We need the front window of a ball-shaped cat robot. It protects the screen, passes its picture, a 650 nm laser and 940 nm infrared, and hides the parts behind it. Origin at the ball's centre, z out through the screen, y up.

The bezel around it has radii of 47.5 mm outside and 45.85 inside. Its opening is 64 mm wide, with brow and chin arcs of 24.6 mm radius. A carrier supports the window at z=31.5; its sleeves reach a radius of 44.4. The screen's front is at z=37, with a lit area of 35.5x30 in the middle and a border that may be pressed. A 5.4 mm microphone boot at y=-19.2 ends at z=38.2 and needs a sealed path for sound. Stay clear of 4.4 mm bosses at (±14.4,±25.4) and a brow panel from radius 25.6 outwards, 24° either side of the top. Expect claws and half-metre falls. 30,000 a year.

One window has to pass three kinds of light and survive claws, so I mould it in tinted polycarbonate in a polished tool. Polycarbonate is tough but soft: on a bare front, claws would scratch it over the picture. So after moulding, the front is sprayed with a clear hard coat about 0.01 mm thick, while a pin keeps it out of the microphone's hole; the 0.1 mm gap round the plug has room for it. The gate is on the rim that the bezel hides, which keeps its mark out of sight.

The visible part follows a 46.5 mm radius, 1 mm below the bezel's surface, so in most falls the bezel lands first. In front of the screen it is flat, at z=40.7 and 1.5 mm thick, so only the picture's outermost corners can look bent. The plug is 0.1 mm smaller than the opening all round. Behind it a flange of 45.8 mm radius, 1.2 mm thick, is trapped between bezel and carrier, so the visor needs no screws. Notches clear the bosses and the brow panel.

Inside, a frame 1.1 mm wide reaches down to z=37 and holds the screen by its border. A short boss ends at z=38.0 and squeezes the microphone's boot by 0.2 mm. A 1.2 mm hole through it lets the sound in.

The part in CadQuery (millimetres):

```python
"""Visor."""

from math import atan2, cos, degrees, hypot, radians, sin
import cadquery as cq

BALL_R = 47.5
PLAY = 0.1
BOSS_D = 4.4
RIM_Z = 31.5
FLAT_Z = 40.7
WINDOW_R, BROW_R, BROW_ANGLE, FLANK_ANGLE = 32, 24.6, 34, 35.5
PANEL_R0 = 26.3
PANEL_R1 = 31.9
PANEL_ANGLE0 = 18.5
PANEL_ANGLE1 = 22
VISOR_R, FLANGE_R, VISOR_ROOM_R, VISOR_T = 46.5, 45.8, 44.6, 1.5
MIC_Y, MIC_HOLE_D, MIC_D, MIC_H, MIC_SEAT_Z = -19.2, 1.2, 5.4, 3, 35.2
BEZEL_SCREWS = [(x, y) for x in (-14.4, 14.4) for y in (-25.4, 25.4)]
SCREEN_T = 2
SCREEN_CORNER = 4
SCREEN_Z = 35
PICTURE_W, PICTURE_H, FRAME_W = 35.5, 30, 1.1  # the lit area, centred on the face


def polar(r, angle):
    return r * cos(radians(angle)), r * sin(radians(angle))


def mic_rod(d, z0, z1):
    return cq.Workplane("XY", origin=(0, MIC_Y, z0)).circle(d / 2).extrude(z1 - z0)


def slab(w, l, z0, z1):
    return cq.Workplane("XY", origin=(0, 0, z0)).box(w, l, z1 - z0, centered=(True, True, False))


def lead_in(d, mouth, size=0.3):
    """The chamfer at the mouth of a hole that runs up."""
    tip_r, h = (d - 0.1) / 2, size + 0.05
    return cq.Solid.makeCone(tip_r + h, tip_r, h, cq.Vector(0, MIC_Y, mouth))


def ball(r):
    """A sphere with its poles on the y axis and its seam underneath, clear of a face piece's front."""
    return cq.Workplane(cq.Plane(origin=(0, 0, 0), xDir=(0, 0, -1), normal=(0, -1, 0))).sphere(r)


def prism(face, grow):
    """The face's outline, grown and extruded through the ball."""
    return cq.Workplane("XY").add(face.outerWire().offset2D(grow)).toPending().extrude(BALL_R)


def window(grow):
    """The bezel's opening: a circle that the brow and the chin reach into."""
    outline = (
        cq.Workplane("XY")
        .moveTo(*polar(BROW_R, 90 - BROW_ANGLE))
        .threePointArc(polar(BROW_R, 90), polar(BROW_R, 90 + BROW_ANGLE))
        .lineTo(*polar(WINDOW_R, 90 + FLANK_ANGLE))
        .threePointArc(polar(WINDOW_R, 180), polar(WINDOW_R, 270 - FLANK_ANGLE))
        .lineTo(*polar(BROW_R, 270 - BROW_ANGLE))
        .threePointArc(polar(BROW_R, 270), polar(BROW_R, 270 + BROW_ANGLE))
        .lineTo(*polar(WINDOW_R, 270 + FLANK_ANGLE))
        .threePointArc(polar(WINDOW_R, 0), polar(WINDOW_R, 90 - FLANK_ANGLE))
        .close()
    )
    opening = cq.Face.makeFromWires(outline.val())
    for corner_r, fillet_r in ((WINDOW_R, 1.4), (BROW_R, 2.6)):
        corners = [v for v in opening.Vertices() if abs(hypot(v.X, v.Y) - corner_r) < 0.01]
        opening = opening.fillet2D(fillet_r, corners)
    return prism(opening, grow)


def brow_outline(grow):
    outline = (
        cq.Workplane("XY")
        .moveTo(*polar(PANEL_R0, 90 - PANEL_ANGLE0))
        .threePointArc(polar(PANEL_R0, 90), polar(PANEL_R0, 90 + PANEL_ANGLE0))
        .lineTo(*polar(PANEL_R1, 90 + PANEL_ANGLE1))
        .threePointArc(polar(PANEL_R1, 90), polar(PANEL_R1, 90 - PANEL_ANGLE1))
        .close()
    )
    panel = cq.Face.makeFromWires(outline.val())
    return prism(panel.fillet2D(1.1, panel.Vertices()), grow)


# after moulding, its front gets a clear hard coat of 0.01, kept out of the microphone's hole
visor = (
    ball(VISOR_R)
    .intersect(slab(100, 100, RIM_Z, FLAT_Z))
    .faces(">Z")
    .edges()
    .fillet(1)
    .intersect(window(-PLAY))
)

# flange behind the bezel
flange = ball(FLANGE_R).intersect(slab(100, 100, RIM_Z, FLAT_Z - 0.5))
visor = visor.union(flange)

# the frame that the screen's border lies on
frame_z = SCREEN_Z + SCREEN_T
frame = (
    slab(PICTURE_W + 0.4 + 2 * FRAME_W, PICTURE_H + 0.4 + 2 * FRAME_W, frame_z, frame_z + 3)
    .edges("|Z")
    .fillet(SCREEN_CORNER)
    .cut(
        slab(PICTURE_W + 0.4, PICTURE_H + 0.4, frame_z, frame_z + 3)
        .edges("|Z")
        .fillet(SCREEN_CORNER - FRAME_W)
    )
)

room = (
    ball(VISOR_ROOM_R)
    .intersect(slab(100, 100, RIM_Z - 1, FLAT_Z - VISOR_T))
    .cut(frame)
    .cut(mic_rod(MIC_D + 1.4, MIC_SEAT_Z + MIC_H - 0.2, FLAT_Z))  # squeezes the boot's 1 mm lip
)
visor = (
    visor.cut(room)
    .cut(mic_rod(MIC_HOLE_D, MIC_SEAT_Z, FLAT_Z))
    .cut(lead_in(MIC_HOLE_D, MIC_SEAT_Z + MIC_H - 0.2, 0.7))
)

# notches for the brow panel and the bezel's bosses
notches = (
    cq.Workplane("XY")
    .center(0, PANEL_R0 + 4.5)
    .rect(29, 10)
    .extrude(BALL_R)
    .union(brow_outline(1))
)
for x, y in BEZEL_SCREWS:
    notches = notches.union(
        cq.Workplane("XY")
        .center(x * 1.1, y * 1.1)
        .slot2D(0.2 * hypot(x, y) + BOSS_D + 0.2, BOSS_D + 0.2, degrees(atan2(y, x)))
        .extrude(BALL_R)
    )

result = visor.cut(notches)
```
